Design the face on a crane's end carriage to which a base beam is joined on site, and from which it can be taken off again. Measured from the beam's axis, the carriage offers the edges of two 15 mm flanges, at 370 to 385 mm below and 65 to 80 mm above, with its web 92.5 mm behind them; the beam is 450 mm high and ends in a 25 mm plate with 22 mm holes 188 mm either side at heights of ±60 and ±180 mm, and 16 mm dowel holes at ±188 mm on the axis. Each joint carries about 53 kN downward, and in a hard stop up to about 100 kN with 12 kN along the rail and about 80 kN m of twist about the beam's axis; 40 are made a year, for indoor use.

Only 92.5 mm lies between this plate and the carriage's web, so I don't want nuts behind it. The plate is 25 mm S355, tapped for eight M20 bolts. An M20 × 45 bolt passes the beam's 25 mm end plate and still has 20 mm of thread, one bolt diameter. Tightened to 120 kN each, the bolts hold 8 × 120 × 0.15 = 144 kN by friction. Against twist alone that friction holds only about 33 kN m, so in a hard stop the dowels and bolt shanks must take the rest; this is to be tested.

It is 450 mm wide, which leaves 37 mm outside the bolt centres. It is 610 mm high, from the underside of the carriage's lower flange to the top of the beam, so it can be welded to both flange edges and still back the beam's full depth. Two 16 mm dowels fix the position, so the frame goes together on site as it did in the shop.

The outline and holes are laser-cut. Dowel holes and threads are finished after welding, because the weld heat would move them.

Two of the bolt holes sit at +40 mm, not at the beam's +60 mm. At +60 mm they would reach up to 70 mm, so their backs would run 5 mm onto the upper flange's edge and into the weld under it, and they couldn't be tapped through. At +40 mm they leave 15 mm under the flange for the weld, and friction still holds about 33 kN m of twist. I ask the designer of the beam's end plate to move its two 22 mm holes at +60 mm down to +40 mm as well, before either plate is made; until that is done, these two bolts don't go in, and the other six would hold only 6 × 120 × 0.15 = 108 kN by friction.

CAD program (FreeCAD, mm):

```python
"""Joint plate."""

import FreeCAD as App
import Part
from FreeCAD import Vector

SIDES = (-1, 1)
RIB = 15
HEAVY = 25
DOWEL = 16
BEAM_H = 450
BEAM_Z = 585
CARRIAGE_Z = 215
JOINT_W = 450
JOINT_BOLTS = [(s * 188, z) for s in SIDES for z in (-180, -60, 40, 180)]  # 40 clears the weld under the upper flange
JOINT_DOWELS = [(s * 188, 0) for s in SIDES]


def plate(x0, x1, y0, y1, thick, *holes):
    """A profile-cut plate about z = 0. holes: (diameter, places)."""
    part = Part.makeBox(x1 - x0, y1 - y0, thick, Vector(x0, y0, -thick / 2))
    drills = [Part.makeCylinder(d / 2, 2 * thick, Vector(x, y, -thick)) for d, spots in holes for x, y in spots]
    return part.cut(drills)


result = plate(-JOINT_W / 2, JOINT_W / 2, CARRIAGE_Z - RIB - BEAM_Z, BEAM_H / 2, HEAVY, (20, JOINT_BOLTS), (DOWEL, JOINT_DOWELS))
Part.show(result)
```
